The dryer lowers 50 wafers into water and lifts them out slowly. This rod carries their cradle through the vessel's floor, from a drive yoke below.

Heights are from the yoke's top, with the cradle raised. The floor's gland, from 15 to 73 mm, has a 20.2 mm bushing and a 3 mm O-ring in a 25 mm groove. The cradle's underside is at 327 mm. Its floor, 8 mm thick, has a central 16.25 mm hole; carriers rest on top, so nothing may protrude. Stroke: 240 mm down. One M8 screw stands 14 mm out of the yoke.

Rod and cradle go in from above, through the fitted seal. The drive, 390 mm in front, can push with 600 N; a lone carrier puts 25 N at 103 mm from the axis. Expect pure water, alcohol vapour and nitrogen at 80 °C. Cradle and vessel are 316L. Twelve a year.

What matters most is a smooth, straight surface through the seal for the whole 240 mm. So the rod is 20 mm in diameter, without a step, over all 327 mm from yoke to cradle. When lowered, the cradle still stops 14 mm above the gland.

It is turned from 316L, which welds to the cradle and suits water and alcohol near wafers. The top has a 16 mm spigot, 6 mm long. Its shoulder carries the cradle, and the spigot ends 2 mm below the carriers' seat, where there is room for the weld.

The foot has an M8 hole 22 mm deep for the 14 mm of screw. Its 1.5 mm chamfer narrows the tip to 17 mm; the O-ring stands in to about 19 mm, so it is not cut.

A lone carrier bends the spigot with 25 × 103 / 402 = 6.4 MPa. If the cradle jams, the offset drive can add up to 600 × 390 / 402 = 582 MPa. The 20 mm rod below it can see 600 × 390 / 785 = 298 MPa, and the M8 screw, under a tip of 17 mm, 600 × 390 / 8.5 = 27.5 kN. 316L yields at about 200 MPa and an M8 screw of A2-70 at about 16.5 kN, so spigot, rod and screw could all give. The drive's own guides take a share of this, to be tested; its force must then be limited so that no more than 40 N m reaches the rod at any height. That leaves 100 MPa in the spigot, 106 MPa with the lone carrier, and 4.7 kN on the screw.

The part in build123d (millimetres):

```python
"""Cradle rod."""

from build123d import *

X = Vector(1, 0, 0)
Z = Vector(0, 0, 1)
CUT = Mode.SUBTRACT
REST_Z = 785
CRADLE_ROD_D = 20
CRADLE_YOKE_Z = (430, 450)
CRADLE_FLOOR = 8
CRADLE_SPIGOT = (16, 6)
CRADLE_ROD_THREAD = 22


def facing(at, way=Z, across=None):
    """A place whose z points along way; on upright faces its y points up."""
    return Location(Plane(at, x_dir=across or (X if abs(way.Z) > 0.9 else Z.cross(way)), z_dir=way))


def boss(places, way, d, length, mode=Mode.ADD):
    with Locations(*[facing(at, way) for at in places]):
        Cylinder(d / 2, length, align=(Align.CENTER, Align.CENTER, Align.MIN), mode=mode)


def drill(places, way, d, depth):
    boss(places, way, d, depth, CUT)


def turned(*steps, start=0, bore=0):
    """A round piece along z, from steps (diameter, length)."""
    outline, z = [(bore / 2, start)], start
    for d, length in steps:
        outline += [(d / 2, z), (d / 2, z + length)]
        z += length
    with BuildPart() as piece:
        with BuildSketch(Plane.XZ):
            Polygon(*outline, (bore / 2, z), align=None)
        revolve(axis=Axis.Z)
    return piece.part


with BuildPart() as rod:
    add(turned((CRADLE_ROD_D, REST_Z - CRADLE_FLOOR - CRADLE_YOKE_Z[1]), CRADLE_SPIGOT))
    chamfer(rod.edges().group_by(Axis.Z)[0], 1.5)
    drill([(0, 0, 0)], Z, 8, CRADLE_ROD_THREAD)

result = rod.part
```
